This wall closes the hip block of a walking robot's leg and helps to carry the servo that swings it.

- Datum: x outward from the vertical swing axis, z up from the top deck's upper face, mm.
- Four cross bars hold it, 4-40 screws: (−35.5, −11.5), (17.5, −6), (17.5, −52), (46, −52).
- Two bracket tenons, 4 wide, 3.2 high and 3 long, enter from inside at (14, −42) and (−34, −36.3). They bring up to 50 N and 37 N vertically.
- The base of a second servo, 20 × 40, passes through upright, centred at (32, −31). Lips lie round it: 28 long at its sides, 22.5 over both; 8 long at its ends, 42.5 over both.
- A pivot plate bears on the inner face at x −25 to 5, z −10.6 to −8.6.
- The two servos' leads, 2.8 thick, pass out through the panel at about (12, −30) and (11, −21).
- Inward of the axis, the decks lie at z −3.2 and −54, and posts stand 48 from the axis.
- Dry, indoors; 1,200 a year.

The tenons decide this panel. Each needs a seat closed all round, because the load can come from above or below. The seats are 4.2 × 3.4 mm, which gives 0.2 mm of play, and at least 3.9 mm of sheet surrounds them. At 50 N on about 4 × 2.9 mm the pressure is 4.3 MPa, easy for polycarbonate.

The panel is laser-cut from 3.175 mm sheet, so the seats cost nothing extra and nearly the whole tenon is supported.

The servo's window is a stepped cross, 23 mm wide at the side lips and 43 mm long at the end lips. It follows the lips with 0.25 mm to spare instead of cutting away the corners.

The tail reaches x −40, so that it runs on past the inner seat. Two triangular openings leave a diagonal at least 7 mm wide. They begin at z −12.5, below the strip on which the pivot plate bears. The one nearer the servo's window also lets both leads out.

The model, in FreeCAD:

```python
"""Hip rear panel, drawn flat: y here is the brief's z, and z here runs through the sheet."""

import FreeCAD as App
import Part
from FreeCAD import Vector

INCH = 25.4
SHEET = INCH / 8  # polycarbonate
SCREW_HOLE = 3.1
SERVO_L = 40
SERVO_W = 20
SERVO_MID = 10  # from the shaft to the middle of the case
TAB_UNDER = 26.5
TAB_T = 2.5
TAB_TOP = TAB_UNDER + TAB_T
MOUNT_L = 48
WINDOW_PLAY = 0.6
HORN_FACE = 42.6
PAD_L, PAD_END_W = 30, 10  # the pivot plate on a servo's base: length of its broad middle, width of its narrow ends
LIP_T = 1.2
LIP_INSET = 1
DECK_GAP = 2 * INCH
LOWER_DECK_TOP = -SHEET - DECK_GAP
COXA = 32
LIFT_DROP = 21
BARS = [(-35.5, -11.5), (17.5, -6), (17.5, -52), (46, -52)]
LIFT_FRAME = [(8, -7), (15, 0), (41, 0), (47.5, -7), (47.5, -42), (50.5, -47), (50.5, -54), (40, -60.5), (15, -60.5)]
REAR_TAIL = [(9, -47), (-35, -47), (-40, -42), (-40, -7)]  # its end runs on under the inner bracket's tenon
REAR_TRUSS = [[(-17, -12.5), (15, -12.5), (15, -38)], [(-27, -14), (4, -42), (-27, -42)]]
SWING_BASE_Z = LOWER_DECK_TOP + HORN_FACE
TENON_W = 4
TENON_PLAY = 0.2
INNER_BRACKET, OUTER_BRACKET = (-SERVO_MID - MOUNT_L / 2, SWING_BASE_Z - TAB_UNDER), (-SERVO_MID + MOUNT_L / 2, SWING_BASE_Z - TAB_TOP - SHEET)
BRACKETS = (INNER_BRACKET, OUTER_BRACKET)


def centred_box(width, height, x=0, y=0):
    return Part.makeBox(width, height, SHEET, Vector(x - width / 2, y - height / 2, 0))


def rounded_outline(points, radius):
    corners = [Vector(x, y, 0) for x, y in points]
    plate = Part.Face(Part.makePolygon(corners + corners[:1])).extrude(Vector(0, 0, SHEET))
    return plate.makeFillet(radius, [e for e in plate.Edges if e.BoundBox.ZLength > SHEET / 2])


def base_window():
    """Takes a servo's base lengthwise along y, with the lips of its hinge."""
    window = centred_box(SERVO_W + WINDOW_PLAY, SERVO_L + WINDOW_PLAY)
    return window.multiFuse([
        centred_box(SERVO_W + 2 * LIP_T + WINDOW_PLAY, PAD_L - 2 * LIP_INSET + WINDOW_PLAY),
        centred_box(PAD_END_W - 2 * LIP_INSET + WINDOW_PLAY, SERVO_L + 2 * LIP_T + WINDOW_PLAY),
    ]).removeSplitter()


def hip_outline(tail, truss):
    panel = rounded_outline(LIFT_FRAME + tail, 3)
    for corners in truss:
        panel = panel.cut(rounded_outline(corners, 1.6))
    for x, y in BARS:
        panel = panel.cut(Part.makeCylinder(SCREW_HOLE / 2, SHEET, Vector(x, y, 0)))
    return panel


panel = hip_outline(REAR_TAIL, REAR_TRUSS)
panel = panel.cut(base_window().translated(Vector(COXA, -LIFT_DROP - SERVO_MID, 0)))
for x, foot in BRACKETS:  # seats for the brackets' tenons
    panel = panel.cut(centred_box(TENON_W + TENON_PLAY, SHEET + TENON_PLAY, x, foot + SHEET / 2))

result = panel.removeSplitter()
Part.show(result)
```
